This part is the roof and walls of nine of a culture flask's ten liquid-filled layers: 4,500,000 a year. Datum: centre of its underside, z up, neck toward +y; the stack is 121 × 151 mm.

- Underside: a 0.076 mm polystyrene film is sealed on all round, leaving at least 166 cm² for cells under 3 mm of medium.
- Top: the next film lies at z = 4.8, over an air gap of 0.3 to 0.8 mm open on three sides. It must not sag.
- Ties to the layer below (the next layer ties on 4.876 mm higher): 6.5 mm bosses at (0, ±27); notches 2.2 × 1.8 mm at (±59.5, ±27) and (±27, −74.5), floors at z = −0.576.
- Neck end, y = 75.5: a welded plate with six slots, 16.5 × 2.4 mm, 19.7 mm apart, centred at z = 2.4. Its weld grid, 118.2 mm wide, needs locating; one rib of it, 1.6 mm wide and centred on the film between the fifth and sixth layers, runs on to 121 mm.
- Air must escape through the slots.
- 0.06 bar pulls layers apart with 103 N; threefold margin.
- Clear, gamma-proof, 4 to 37 °C.

At 4.5 million a year, every extra piece or seal counts, so roof, walls, ports and supports are one injection moulding. Medical polystyrene is clear and welds to the film.

The plate is 1.3 mm thick over a 3 mm chamber, which leaves 0.5 mm for air. Bumps 4.5 mm apart carry the next film. Walls of 1.8 mm, and 2 mm at the neck end, leave 171.5 cm² for cells.

The ports start 1.2 mm above the underside, so the film's sealing rim runs unbroken beneath them. Their roofs rise from the ceiling to 0.6 mm above it at the mouth, and air runs out without meeting a step.

Two posts land on the bosses and six ribs drop into the notches; the top repeats both seats. The posts are cored from above, leaving walls of about 1.2 mm and a 1 mm floor. Tapered tongues flank the weld grid with 0.2 mm of play. The central gate ends in a 0.6 mm well, clear of the film.

The part in FreeCAD (millimetres):

```python
"""Tray."""

import FreeCAD as App
import Part
from FreeCAD import Vector
from math import cos, degrees, hypot, radians, sin, tan

WIDTH = 121
LENGTH = 151
CORNER = 8
DRAFT = 1
FILM, CHAMBER, PLATE, GAP = 0.076, 3, 1.3, 0.5  # one layer from its floor upward
PITCH = FILM + CHAMBER + PLATE + GAP
RIM = 1.8
END_WALL = 2
COVE = 0.35
POST_COVE = 1
SUPPORT_PITCH = 54  # of the posts, and of the grooves in both sides and the closed end
GROOVE_W, GROOVE_DEPTH, GROOVE_R, GROOVE_EDGE_R, RIB_W, RIB_OUT = 8, 2.2, 3.5, 2.5, 1.6, 2
NECK_STANDOFF = 7.5
POST_D, POST_BORE, ARM_SPAN, ARM_W = 6.5, 4.2, 11, 1
POST_FLOOR, RIB_PLAY = 1, 0.1
WELL_D, WELL_DEPTH, SWELL_D, SWELL_H = 2, 0.6, 3, 0.4  # the gate's scar lies in a well, clear of the next film
BUMP_D, BUMP_TAPER, BUMP_SIDES = 1.6, 30, 10
BUMP_STEP, BUMP_COLUMNS, BUMP_ROWS = 3.175, 17, 22  # counted each way from the middle
PORTS, PORT_PITCH, PORT_W = 6, 19.7, 16.5
PORT_H, PORT_TIP, PORT_RUN, PORT_R = 2.4, 1.7, 5, 0.8  # a port flares from its tip under the ceiling to its mouth
PORT_Z = (PITCH - FILM) / 2
GRID_W = 118.2
SEAM_RIB = 1.6
KEY_W = 1
KEY_H = 0.6
KEY_LEAD = 20
KEY_PLAY = 0.2
EDGE_R = 0.6
LEAN = tan(radians(DRAFT))
Z = Vector(0, 0, 1)
POSTS = [Vector(0, -SUPPORT_PITCH / 2, 0), Vector(0, SUPPORT_PITCH / 2, 0)]
RIBS = [*[App.Placement(Vector(side * (WIDTH - RIB_OUT) / 2, post.y, 0), App.Rotation()) for side in (-1, 1) for post in POSTS],
        *[App.Placement(Vector(post.y, (RIB_OUT - LENGTH) / 2, 0), App.Rotation(Z, 90)) for post in POSTS]]


def box(width, length, height, foot):
    """A box that stands centred on the point foot."""
    return Part.makeBox(width, length, height, foot - Vector(width / 2, length / 2, 0))


def drafted(corners, height, taper=0):
    """A prism on a plan of counterclockwise corners (x, y, radius), its sides leaning inward by taper."""
    points = [Vector(x, y, 0) for x, y, _ in corners]
    inward = height * tan(radians(taper))
    faces, legs, rings = [], [], ([], [])
    for i, point in enumerate(points):
        radius = corners[i][2]
        a = (point - points[i - 1]).normalize()
        b = (points[(i + 1) % len(points)] - point).normalize()
        if radius:
            turn = a.getAngle(b)
            reach = radius * tan(turn / 2)
            start, end = point - a * reach, point + b * reach
            first = (start, start + Z.cross(a) * inward + Z * height)
            last = (end, end + Z.cross(b) * inward + Z * height)
            axis = a.cross(b).normalize()
            centre = start + axis.cross(a) * radius
            faces.append(Part.makeLine(*first).revolve(centre, axis, degrees(turn)))
            half = App.Rotation(axis, degrees(turn) / 2)
            for ring, p, q in zip(rings, first, last):
                ring.append(Part.Arc(p, centre + half.multVec(p - centre), q).toShape())
        else:
            mitre = (Z.cross(a) + Z.cross(b)) * (inward / (1 + a.dot(b)))
            first = last = (point, point + mitre + Z * height)
        legs.append((first, last))
    for (_, p), (q, _) in zip(legs, legs[1:] + legs[:1]):
        faces.append(Part.Face(Part.makePolygon([p[0], q[0], q[1], p[1], p[0]])))
        for ring, start, end in zip(rings, p, q):
            ring.append(Part.makeLine(start, end))
    faces += [Part.Face(Part.Wire(Part.sortEdges(ring)[0])) for ring in rings]
    return Part.Solid(Part.Shell(faces))


def outline(inset, end):
    """Plan of a layer, drawn in by inset, with its neck end at y = end."""
    edge, base, x = WIDTH / 2 - inset, inset - LENGTH / 2, SUPPORT_PITCH / 2
    side = [(x - GROOVE_W / 2, base, GROOVE_EDGE_R), (x, base + GROOVE_DEPTH, GROOVE_R), (x + GROOVE_W / 2, base, GROOVE_EDGE_R),
            (edge, base, CORNER - inset)]
    for y in (-SUPPORT_PITCH / 2, SUPPORT_PITCH / 2):
        side += [(edge, y - GROOVE_W / 2, GROOVE_EDGE_R), (edge - GROOVE_DEPTH, y, GROOVE_R), (edge, y + GROOVE_W / 2, GROOVE_EDGE_R)]
    side.append((edge, end, EDGE_R))
    return side + [(-x, y, radius) for x, y, radius in reversed(side)]


def inside_rim():
    return outline(RIM, LENGTH / 2 - END_WALL)


def layer_blank(height, rib_foot):
    """A slab of that height, with the standoffs and bosses that keep an air gap over it."""
    blank = drafted(outline(0, LENGTH / 2 + CORNER), height + GAP, DRAFT)
    blank = blank.cut(box(2 * WIDTH, 4 * CORNER, height + GAP, Vector(0, LENGTH / 2 + 2 * CORNER, 0)))

    # Air gap: open on three sides between the standoffs, shut by a bar at the neck end
    gap = box(WIDTH + 2, LENGTH, GAP, Vector(0, -NECK_STANDOFF, 0))
    standoffs = [box(2 * CORNER, 2 * CORNER, GAP, Vector(x, -LENGTH / 2, 0)) for x in (-WIDTH / 2, WIDTH / 2)]
    standoffs += [box(GROOVE_W, GROOVE_W, GAP, rib.Base) for rib in RIBS]
    gap = gap.cut(standoffs)
    notch = box(RIB_OUT + 2 * RIB_PLAY, RIB_W + 2 * RIB_PLAY, GAP, Vector())
    gap = gap.fuse([notch.transformed(rib.toMatrix()) for rib in RIBS] + [drafted(inside_rim(), GAP)])
    arms = [box(ARM_SPAN, ARM_W, GAP, post) for post in POSTS] + [box(ARM_W, ARM_SPAN, GAP, post) for post in POSTS]
    gap = gap.cut(arms).removeSplitter()
    blank = blank.cut(gap.translated(Vector(0, 0, height)))
    bosses = [Part.makeCone(POST_D / 2 + GAP, POST_D / 2, GAP, post + Vector(0, 0, height)) for post in POSTS]

    # A rib in each groove, outside the film; its foot drops into a notch of the layer below and is spot welded there
    x, y = RIB_OUT / 2, RIB_W / 2
    rib = drafted([(-x, -y, 0), (x, -y, 0), (x, y, 0), (-x, y, 0)], height - rib_foot, DRAFT)
    rib = rib.translated(Vector(0, 0, rib_foot))
    ribs = [rib.transformed(place.toMatrix()) for place in RIBS]

    # Two tapered tongues flank the port plate's grid
    lead = KEY_H * tan(radians(KEY_LEAD))
    key_length = height + GAP + FILM - SEAM_RIB - 2 * KEY_PLAY
    low = (height + GAP - key_length) / 2
    high = low + key_length
    tongues = []
    for side in (-1, 1):
        x = side * (GRID_W + 2 * KEY_PLAY + KEY_W) / 2
        left, right = x - KEY_W / 2, x + KEY_W / 2
        tongues.append(Part.makeWedge(left, LENGTH / 2, low, low + lead, left + lead,
                                      right, LENGTH / 2 + KEY_H, high, high - lead, right - lead))
    return blank.fuse(bosses + ribs + tongues).removeSplitter()


def dry_side(blank, height, post_floor):
    """Staggered bumps carry the next film, and leave room for the bosses. These are cored down to post_floor."""
    grid = [(i * BUMP_STEP, j * BUMP_STEP) for i in range(-BUMP_COLUMNS, BUMP_COLUMNS + 1) for j in range(-BUMP_ROWS, BUMP_ROWS + 1) if (i + j) % 2]
    angles = [radians(360 * i / BUMP_SIDES) for i in range(BUMP_SIDES)]
    bump = drafted([(BUMP_D / 2 * cos(a), BUMP_D / 2 * sin(a), 0) for a in angles], GAP, BUMP_TAPER)

    # Each row stands on a strip of its own, flush with the plate
    layer = blank.fuse([box((2 * BUMP_COLUMNS + 1) * BUMP_STEP, BUMP_STEP, GAP, Vector(0, j * BUMP_STEP, height - GAP))
                        for j in range(-BUMP_ROWS, BUMP_ROWS + 1)])
    well = Part.makeCone(0, WELL_D / 2, WELL_DEPTH, Vector(0, 0, height - WELL_DEPTH))
    bore = height + GAP - post_floor
    bores = [Part.makeCone(POST_BORE / 2 - LEAN * bore, POST_BORE / 2, bore, post + Vector(0, 0, post_floor)) for post in POSTS]
    layer = layer.cut([well] + bores)
    return layer.fuse([bump.translated(Vector(x, y, height)) for x, y in grid
                       if hypot(x, abs(y) - SUPPORT_PITCH / 2) > (ARM_SPAN + BUMP_D) / 2])


def chamber():
    """The room for liquid in a tray, round two posts."""
    room = drafted(inside_rim(), CHAMBER, DRAFT)
    room = room.makeFillet(COVE, [e for e in room.Edges if e.CenterOfMass.z > CHAMBER - 0.01])
    room = room.cut([Part.makeCone(POST_D / 2, POST_D / 2 + LEAN * CHAMBER, CHAMBER, post) for post in POSTS])
    tops = [post + Vector(0, 0, CHAMBER) for post in POSTS]
    room = room.makeFillet(POST_COVE, [e for e in room.Edges if any(e.CenterOfMass.distanceToPoint(top) < 0.01 for top in tops)])
    # A swelling under the gate's well keeps the plate's thickness
    return room.cut(Part.makeCone(WELL_D / 2, SWELL_D / 2, SWELL_H, Vector(0, 0, CHAMBER - SWELL_H)))


def port_section(run, height):
    """Rounded outline of a port, at that run inward from its mouth."""
    x = PORT_W / 2 - LEAN * run - PORT_R
    low = PORT_Z - PORT_H / 2 + LEAN * run + PORT_R
    high = low + height - 2 * PORT_R
    arcs = [[Vector(cx + PORT_R * cos(radians(a)), LENGTH / 2 - run, cz + PORT_R * sin(radians(a))) for a in (start, start + 45, start + 90)]
            for cx, cz, start in ((x, low, -90), (x, high, 0), (-x, high, 90), (-x, low, 180))]
    edges = []
    for arc, following in zip(arcs, arcs[1:] + arcs[:1]):
        edges += [Part.Arc(*arc).toShape(), Part.makeLine(arc[2], following[0])]
    return Part.Wire(edges)


def ports():
    """Openings in a tray's neck end. They leave its welding rim unbroken, and rise above the ceiling so that air runs out.
    Tilted on a narrow side, a chamber fills through its low ports and vents through its high ones."""
    port = Part.makeLoft([port_section(0, PORT_H), port_section(PORT_RUN, PORT_TIP)], True, True)
    return [port.translated(Vector((i - (PORTS - 1) / 2) * PORT_PITCH, 0, 0)) for i in range(PORTS)]


plate = PLATE

top = CHAMBER + plate
tray = layer_blank(top, -FILM - GAP)
tray = tray.cut(chamber())
tray = tray.cut(ports()).removeSplitter()

result = dry_side(tray, top, POST_FLOOR)
Part.show(result)
```
